Lower half of a closed toy gearbox, split through its shafts. Millimetres from the axle's middle: x right, y forward, z up; ground at z = -10.
- Axle: 2.0, along x, with a 13.5 gear and a collar ending at x = 3.15; wheel hubs start at x = ±7.
- Two gears on 1.0 pins (x = -4.2 to 3.8) at y = -8 and -16: wheels 13.5 x 1.2, left faces at x = -0.85 and -2.75; pinions 4.2 across end 3.4 from those faces. Left faces need 0.6 free for a moulding scar.
- Motor at y = -24: can 6 across, x = 0 to 12; shaft and 4.2 pinion to x = -3; leads leave at the right.
- Upper half: through holes 2 across, 3 deep, at (0, 11.4), (-7.8, -16), (7, -31.6).
- Toy's floor: top at z = -1, open under gears, axle and motor, with the same three holes going down.
- Output torque 1.4 mN·m; the whole box lifts out by hand.

The loads are tiny, so accuracy of the seats decides the form. One ABS moulding, parted in the shaft plane, puts every half-bearing in the same steel and draws without slides.

The chamber's radius is 7 mm, 0.28 clear of the gears, with a 1 mm wall. It ends at z = -8, 2 mm above the ground. The bearings are plain: 2.1 mm for the axle, 3.4 mm long on each side, and 1.1 mm for the pins.

A rib stands 0.15 mm beyond each gear's pinion end, and the pin's left end has another 0.15 mm. That makes 0.3 mm of end play, and the scarred faces touch nothing.

The motor lies between short crush ribs at two places nearly 7 mm apart, so the can sits tight and can't cock.

A 1 mm flange rests on the toy's floor. At each of the three places one peg points up and one down. The upper ones have four gripping ribs and the lower ones three, so the box should leave the floor before it opens.

The part in FreeCAD (millimetres):

```python
"""Gearbox bottom."""

import math

import FreeCAD as App
import Part
from FreeCAD import Vector

WALL = 1.2
HULL_WALL = 1.5
DRAFT = 1
LEAD_IN = 0.3
PLAY = 0.15  # of running and sliding fits
GRIP, PEG_RIB_FLAT, PEG_RIB_H = 0.06, 0.14, 0.3  # a peg is so much tight on its ribs only, so that it goes in and out by hand
CRUSH_RIB_R = 0.3
SEAM_Z = 15
FLOOR_Z = -7.5
FLOOR_TOP = FLOOR_Z + HULL_WALL
AXLE_BEARING = 2.1
TYRE_D = 20
WHEEL_X = 7
WHEEL_GAP = 0.3
HUB_D = 4.4
HUB_SEAT = 3.2
AXLE_L = 2 * (WHEEL_X + HUB_SEAT)  # the wheels' blind bores bottom on its ends
AXLE_Z = TYRE_D / 2
MODULE, PINION_TEETH, WHEEL_TEETH = 0.4, 8, 32
CENTRES = MODULE * (PINION_TEETH + WHEEL_TEETH) / 2
SECOND_Y, FIRST_Y, MOTOR_Y = (-k * CENTRES for k in (1, 2, 3))
FIRST_X = -2.75
SECOND_X = -0.85
WHEEL_FACE, PINION_FACE, END_PLAY = 1.2, 2.2, 0.15
GATE_D, GATE_ROOM = 2.4, 0.6  # pinion and compound gears are gated on their left faces; the scar has at least so much room
PIN_D, PIN_L = 1, 8  # ISO 2338
PIN_X = -4.2  # each pin is pressed in to a stop; its left end takes the gear's thrust that way
MOTOR_D = 6
MOTOR_L = 12
SHAFT_L = 3
PIN_BEARING = PIN_D + 0.1
PIN_FLOAT = 0.4
MOTOR_RIBS, MOTOR_RIB_L, MOTOR_GRIP = (3.5, 10.3), 1.2, 0.1
CASE_R, CASE_HALF, CASE_WALL = 7, 3.3, 1
THRUST_RIB_W, PINION_ROOM_D, LEAD_HOLE_D = 2.2, 5, 3
FLANGE_T = AXLE_Z - SEAM_Z - FLOOR_TOP
FLANGE_HALF, FLANGE_FRONT, FLANGE_REAR = WHEEL_X - WHEEL_GAP, 9.5, MOTOR_Y - 5.5
CASE_PEGS = [(0, 11.4), (-7.8, FIRST_Y), (7, MOTOR_Y - 7.6)]
CASE_PEG_D, CASE_PEG_L = 2, 3


def along_x(x=0, y=0, z=0):
    return App.Placement(Vector(x, y, z), App.Rotation(Vector(0, 1, 0), 90))


def rod(radius, length, x, y):
    """A cylinder along x that starts at x."""
    cylinder = Part.makeCylinder(radius, length)
    cylinder.Placement = along_x(x, y)
    return cylinder


def prism(points, direction):
    points = [Vector(*p) for p in points]
    return Part.Face(Part.makePolygon(points + points[:1])).extrude(direction)


def ribbed_peg(hole_d, length, ribs):
    """A drafted peg on z = 0 that clears its hole but for its straight ribs. It has a lead-in at its tip."""
    r, flat, root = (hole_d + GRIP) / 2, PEG_RIB_FLAT / 2, PEG_RIB_FLAT / 2 + 0.6 * PEG_RIB_H
    rib = prism([(r, -flat, 0), (r, flat, 0), (r - PEG_RIB_H, root, 0), (r - PEG_RIB_H, -root, 0)],
                Vector(0, 0, length))
    peg = Part.makeCone(hole_d / 2 - 0.05, hole_d / 2 - 0.1, length)
    peg = peg.multiFuse([rib.rotated(Vector(), Vector(0, 0, 1), i * 360 / ribs) for i in range(ribs)])
    peg = peg.removeSplitter()
    peg = peg.common(Part.makeCone(r - LEAD_IN + length / 2, r - LEAD_IN, length))
    return peg.rotated(Vector(), Vector(0, 0, 1), 90)


def gear_chamber(radius, half):
    """The upper half of a drafted drum round the three wheels."""
    c = radius * math.sqrt(0.5)
    front, front_top = Vector(-half, radius, 0), Vector(-half, 0, radius)
    rear_top, rear = Vector(-half, FIRST_Y, radius), Vector(-half, FIRST_Y - radius, 0)
    outline = Part.Wire([
        Part.Arc(front, Vector(-half, c, c), front_top).toShape(),
        Part.LineSegment(front_top, rear_top).toShape(),
        Part.Arc(rear_top, Vector(-half, FIRST_Y - c, c), rear).toShape(),
        Part.LineSegment(rear, front).toShape(),
    ])
    drum = Part.Face(outline).extrude(Vector(2 * half, 0, 0))
    height = radius + 1
    top = half - height * math.tan(math.radians(DRAFT))
    y = FIRST_Y - radius - 1
    drafted = prism([(-half, y, 0), (half, y, 0), (top, y, height), (-top, y, height)],
                    Vector(0, 2 * (radius + 1) - FIRST_Y, 0))
    return drum.common(drafted)


def thrust_rib(x, y, side):
    """A drafted rib with its free end at x."""
    height = CASE_R + CASE_WALL
    middle = x + side * CASE_HALF / 2
    wires = []
    for z, grow in [(0, 0), (height, height * math.tan(math.radians(DRAFT / 2)))]:
        dx, dy = CASE_HALF / 2 + grow, THRUST_RIB_W / 2 + grow
        wires.append(Part.makePolygon([
            Vector(middle - dx, y - dy, z), Vector(middle + dx, y - dy, z),
            Vector(middle + dx, y + dy, z), Vector(middle - dx, y + dy, z),
            Vector(middle - dx, y - dy, z),
        ]))
    return Part.makeLoft(wires, True, True)


def gearbox_half():
    """Half the case, above the plane of its four shafts; its origin is the middle of the axle."""
    thrust_faces = [(FIRST_Y, FIRST_X + WHEEL_FACE + PINION_FACE + END_PLAY, 1),
                    (SECOND_Y, SECOND_X + WHEEL_FACE + PINION_FACE + END_PLAY, 1)]
    pin_seats = [(y, PIN_BEARING, PIN_X - END_PLAY, END_PLAY + PIN_L + PIN_FLOAT) for y in (FIRST_Y, SECOND_Y)]
    part = Part.makeBox(2 * FLANGE_HALF, FLANGE_FRONT - FLANGE_REAR, FLANGE_T, Vector(-FLANGE_HALF, FLANGE_REAR, 0))
    solids = [Part.makeBox(MOTOR_L + 2 * WALL, 2 * (MOTOR_Y - FLANGE_REAR), FLANGE_T, Vector(-WALL, FLANGE_REAR, 0))]
    solids += [Part.makeCylinder(CASE_PEG_D / 2 + 1.6, FLANGE_T, Vector(x, y, 0)) for x, y in CASE_PEGS]
    solids += [
        gear_chamber(CASE_R + CASE_WALL, CASE_HALF + WALL),
        rod(MOTOR_D / 2 + CASE_WALL + 0.1, CASE_HALF + MOTOR_L + 2 * WALL, -CASE_HALF - WALL, MOTOR_Y),
        rod(HUB_D / 2, 2 * FLANGE_HALF, -FLANGE_HALF, 0),
    ]
    part = part.multiFuse(solids)
    part = part.common(Part.makeBox(60, 80, 20, Vector(-30, -50, 0))).removeSplitter()

    # the chamber, with a rib at each free end of the compound gears, and a recess for the first one's gate
    chamber = gear_chamber(CASE_R, CASE_HALF)
    recess_l = END_PLAY + GATE_ROOM
    chamber = chamber.fuse(rod(GATE_D / 2 + PLAY, recess_l, FIRST_X - recess_l, FIRST_Y))
    for y, x, side in [*thrust_faces, (SECOND_Y, SECOND_X - END_PLAY - GATE_ROOM, -1)]:
        chamber = chamber.cut(thrust_rib(x, y, side))
    part = part.cut(chamber)

    # the motor's seat, the leads' way out, pin seats and the axle's bearings
    part = part.cut(rod((MOTOR_D + PLAY) / 2, MOTOR_L + PLAY, 0, MOTOR_Y))
    part = part.cut(rod(PINION_ROOM_D / 2, SHAFT_L + GATE_ROOM, -SHAFT_L - GATE_ROOM, MOTOR_Y))
    part = part.cut(rod(LEAD_HOLE_D / 2, MOTOR_L + 2 * WALL, 0, MOTOR_Y))
    for y, d, start, length in [*pin_seats, (0, AXLE_BEARING, -AXLE_L / 2, AXLE_L)]:
        base = d / 2 + LEAD_IN
        top = base - LEAD_IN / math.tan(math.radians(35))
        mouth = prism([(start, y - base, 0), (start, y + base, 0), (start, y + top, LEAD_IN), (start, y - top, LEAD_IN)],
                      Vector(length, 0, 0))
        part = part.cut(rod(d / 2, length, start, y).fuse(mouth).removeSplitter())

    # lead-ins on the faces that place each shaft endwise
    reach = LEAD_HOLE_D / 2 + 0.5
    for y, x, _ in [*thrust_faces, (0, CASE_HALF, 1), (MOTOR_Y, MOTOR_L + PLAY, 1)]:
        part = part.cut(prism([(x + LEAD_IN, y - reach, 0), (x, y - reach, LEAD_IN),
                               (x - LEAD_IN, y - reach, 0), (x, y - reach, -LEAD_IN)],
                              Vector(0, 2 * reach, 0)))
    part = part.removeSplitter()

    # two pairs of short ribs grip the motor's can, far apart, so that it can't cock
    ribs = []
    rib_y = MOTOR_Y + (MOTOR_D - MOTOR_GRIP) / 2 + CRUSH_RIB_R
    for x in MOTOR_RIBS:
        corners = [(x, rib_y + CRUSH_RIB_R * math.cos(math.radians(a)), CRUSH_RIB_R * math.sin(math.radians(a)))
                   for a in (60, 180, 300)]
        rib = prism(corners, Vector(MOTOR_RIB_L, 0, 0))
        ribs += [rib.rotated(Vector(0, MOTOR_Y, 0), Vector(1, 0, 0), a) for a in (60, 120)]
    return part.multiFuse(ribs).removeSplitter()


part = gearbox_half().mirror(Vector(0, 0, 0), Vector(0, 0, 1))
upper_peg = ribbed_peg(CASE_PEG_D, CASE_PEG_L, 4)
lower_peg = ribbed_peg(CASE_PEG_D, CASE_PEG_L, 3).rotated(Vector(), Vector(1, 0, 0), 180)
pegs = []
for x, y in CASE_PEGS:
    pegs.append(upper_peg.translated(Vector(x, y, 0)))
    pegs.append(lower_peg.translated(Vector(x, y, -FLANGE_T)))

result = part.multiFuse(pegs).removeSplitter()
Part.show(result)
```
